A stacker crane runs on one floor rail and is kept upright by rollers at its top. This part is the track that those rollers grip, under a rail on the storage rack.

- The rack's rail is 120 mm wide and comes in four lengths of 5750 mm, end to end. Its underside is the datum.
- The track's centre line lies 40 mm to the aisle side of the rail's middle.
- Each of two masts has a pair of rollers, 62 mm in diameter on upright axes 83.2 mm apart across the track. They reach from 37 to 66 mm below the datum.
- The plate that bears the rollers lies 70 mm below the datum and must pass freely.
- With loaded forks out, each pair pushes sideways with 8 kN.
- Indoors; 40 lengths a year.

Between the rollers there are 83.2 - 62 = 21.2 mm, so a 20 mm bar runs with 0.6 mm of play on each side. I hang it 60 mm deep. That leaves 10 mm above the roller plate and gives the rollers 23 mm of contact.

The push acts about 49 mm below the rail: 8 kN x 0.049 m = 390 Nm. If only 100 mm of length takes it, a 20 mm thick bar sees 58 MPa, which S235 stands easily. Half the thickness would see four times that, and would leave the rollers loose.

This is a stock size of flat bar, so it is only sawn to the rail's 5750 mm, welded to the rail and painted. The sawn ends are broken 0.4 mm. A machined or rolled profile would add nothing that the rollers can use.

CAD program (CadQuery, mm):

```python
"""Top guide bar. The origin is at one end, in the middle of the section: the rail's underside lies at z = 30."""

import cadquery as cq

EDGE_BREAK = 0.4
BAY = 3500
TOWERS = 6
RAIL_OVERHANG = 1000
RAIL_LENGTHS = 4
TOP_RAIL_L = (TOWERS * BAY + 2 * RAIL_OVERHANG) / RAIL_LENGTHS
BLADE = (20, 60)


def break_ends(bar, *ways):
    """Chamfers the sawn ends that face these ways."""
    for way in ways:
        bar = bar.faces(way).edges().chamfer(EDGE_BREAK)
    return bar


bar = cq.Workplane("YZ").rect(*BLADE).extrude(TOP_RAIL_L)
bar = break_ends(bar, "<X", ">X")

result = bar
```
